Two identical cross members tie the rear frame rails of a six-seat cart together. One lies on the rails and the other under them. Design one piece for both places; we use 100 a year.

Measure from the cart's middle. The rails are 50 wide, centred at ±220. The upper member carries 38 mm round roof sockets, welded to its front face at ±400, and 5 mm damper lugs under it at ±292 and ±328. The lower one carries the rear spring shackles in 30 mm round tubes, 56 long, centred under it at ±400. It also carries 40 mm square posts at ±220, from which a footboard hangs. 

Over a hump each shackle pushes up with 6 kN. Expect water and grit.

The lower place governs. The shackle's 6 kN acts at 400, and the rail's outer face is at 245, so the overhang is 155 mm and the moment 930 N·m. A 40 × 40 × 3 box has about 4.7 cm³, which gives 199 MPa. S355 leaves a fair margin over that for the welds.

The 40 mm width matches the footboard's posts, so their walls line up with the member's front and rear walls and the load passes straight up into the rail.

The length is 880 mm. That ends 12 mm beyond the shackle tubes and 21 mm beyond the roof sockets, enough to weld round them.

Both ends are sawn square and there are no holes, so the piece has no left, right, top or bottom. It is welded in and powder-coated with the frame.

A plastic plug for 40 × 40 × 3 tube closes each end. Through an open end, water and grit would get in where the powder hardly reaches, and rust the 3 mm walls from within. The plugs are pressed in after coating, because the oven would soften them. Each member takes two, so 200 a year go on the parts list.

The part in CadQuery (millimetres):

```python
"""Rear member."""

import cadquery as cq

HEAVY_SQUARE = 40, 40, 3  # the tubes from which the footboard hangs
REAR_MEMBER_L = 880  # without the plastic plugs, which are pressed into both ends after coating


def box_tube(section, length):
    """A length of box tube along x, centred on the origin."""
    w, h, wall = section
    outer = cq.Workplane("YZ").rect(w, h).extrude(length / 2, both=True).edges("|X").fillet(2 * wall)
    inner = (
        cq.Workplane("YZ")
        .rect(w - 2 * wall, h - 2 * wall)
        .extrude(length / 2, both=True)
        .edges("|X")
        .fillet(wall)
    )
    return outer.cut(inner)


result = box_tube(HEAVY_SQUARE, REAR_MEMBER_L)
```
